For shipping, a robot's carriage is parked at one end of its track and locked there with an M16 bolt. We need the carriage's half of that lock, one at each end, 120 a year.

Take x from the carriage's centre along the track and z from the underside of its 25 mm steel plate, which ends at x = 605. The bolt lies across the track at x = 708, z = -38. It passes through two fixed lugs, each 12 mm thick, whose inner faces are 68 mm apart; your piece goes midway between them. A fixed tube lies 98 mm below the plate, and the track ends at x = 750. Allow for the whole moving mass, 1,200 kg, pulling along the track at 1 g: 12 kN.

The bolt is 103 mm beyond the carriage plate, so the eye is a flat tongue on edge under the plate. It is laser-cut from 20 mm S235 and welded along the last 100 mm of the plate, from x = 505.

Its lower edge runs down from 20 mm deep at the root to 68 mm, which leaves 30 mm over the fixed tube. The nose ends at x = 738, 12 mm short of the track's end. An 18 mm hole gives the M16 bolt 2 mm of play for parking. At 20 mm thick the eye has 24 mm free on each side between the lugs, so it enters without guiding.

12 kN on the bolt gives 12,000 / (16 × 20) = 38 MPa of bearing pressure, and 12 MPa in the 50 × 20 mm left beside the hole.

The wide gap bends the bolt, though. Held at the lugs' middles, 80 mm apart, it takes 12,000 × (80 / 4 − 20 / 8) = 210,000 Nmm, which is 520 MPa in a 16 mm shank. A mild steel bolt would yield, so the bolt must be of grade 10.9, which holds to 900 MPa, with its plain shank right through the eye.

The model, in CadQuery:

```python
"""Lock eye."""

import cadquery as cq

SHEET = 2
BED_T = 20
SEAT = 2
TRAVEL_GUIDE_HEIGHT = 60
SLEEPER_H = 40
SLEEPER_Z = 10
SLEEPER_TOP = SLEEPER_Z + SLEEPER_H
BEAM_H = 100
TRAVEL_RAIL_Z = SLEEPER_TOP + BEAM_H + BED_T
END_TUBE = 80
END_X = SHEET + END_TUBE / 2
END_TOP = SLEEPER_TOP + END_TUBE
LUG_L = 60
LUG_H = 90
LUG_HOLE = 18
HUB_X = 750
CARRIAGE_L = 1210
CARRIAGE_Z = TRAVEL_RAIL_Z + TRAVEL_GUIDE_HEIGHT - SEAT
EYE_T, EYE_ROOT = 20, 100


def make_lock_eye():
    """At either end of the travel, its hole is in line with the fixed lugs'. X runs out from the carriage's centre,
    Y up from the plate's underside (the brief's z) and Z across the track."""
    root, nose = CARRIAGE_L / 2 - EYE_ROOT, LUG_L / 2
    x, y = HUB_X - END_X, END_TOP + LUG_H - nose - CARRIAGE_Z
    heel = (root + EYE_ROOT / 2, y - nose)
    return (
        cq.Workplane("XY")
        .polyline([(root, 0), (root, -EYE_T), heel, (x + nose, y - nose), (x + nose, 0)])
        .close()
        .extrude(EYE_T / 2, both=True)
        .edges("|Z")
        .edges(cq.selectors.NearestToPointSelector((*heel, 0)))
        .fillet(20)
        .edges("|Z")
        .edges(">X")
        .fillet(nose)
        .faces(">Z")
        .workplane(origin=(x, y, 0))
        .hole(LUG_HOLE)
    )


result = make_lock_eye()
```
